A cabin side panel of 2 mm steel sheet has an upright opening, 110 mm wide and 420 mm high, with corners of 35 mm radius. The panel needs a border on its outer face that stiffens the edge and gives the opening a clean outline without making it smaller. People brush past it and lean tools against it. It stands in rain all year. The nearest panel screws are more than 50 mm from the opening. Forty borders are needed each year.

The border is a flat ring, cut by laser from 2 mm DC01, the same steel as the panel, so the two weld together easily and take the same powder coat.

Its inner outline repeats the opening: 110 × 420 mm with 35 mm corners. The band is 10 mm wide all round, which makes the outside 130 × 440 mm with 45 mm corners. Keeping the corner radii concentric holds the band at one width.

Welded on, it doubles the edge from 2 to 4 mm where knocks land. A folded rim would do the same, but folding round 35 mm corners needs a forming tool, which 40 panels a year would not pay for. The ring stands only 2 mm proud, so it adds almost nothing to the cabin's width.

Square edges, fresh from the laser, can cut a hand that brushes past, and powder lies thin on them. Both edges of the outer face are therefore rounded to 0.5 mm before the ring is welded on. Powder does not reach between ring and panel either, and rain that creeps in would rust them from inside. After coating, the seam is closed with polyurethane sealant all round: a bead along the ring's outside, and a thin strip wiped flat in the opening, where the two sheets lie flush.

The model, in build123d:

```python
"""Slot trim."""

from build123d import *

PANEL_T = 2
SLOT_W = 110
SLOT_H = 420
SLOT_R = 35
SLOT_TRIM = 10
EDGE_R = 0.5  # spares hands, and lets the powder coat hold
CUT = Mode.SUBTRACT


def prism(w, h, r, z0, z1, centre=(0, 0), mode=Mode.ADD):
    with BuildSketch(Plane.XY.offset(z0)) as section:
        with Locations(centre):
            RectangleRounded(w, h, r)
    extrude(section.sketch, z1 - z0, mode=mode)


with BuildPart() as trim:
    prism(SLOT_W + 2 * SLOT_TRIM, SLOT_H + 2 * SLOT_TRIM, SLOT_R + SLOT_TRIM, 0, PANEL_T)
    prism(SLOT_W, SLOT_H, SLOT_R, 0, PANEL_T, mode=CUT)
    fillet(trim.edges().group_by(Axis.Z)[-1], EDGE_R)  # the outer face; the other lies on the panel, its seam sealed after coating

result = trim.part
```
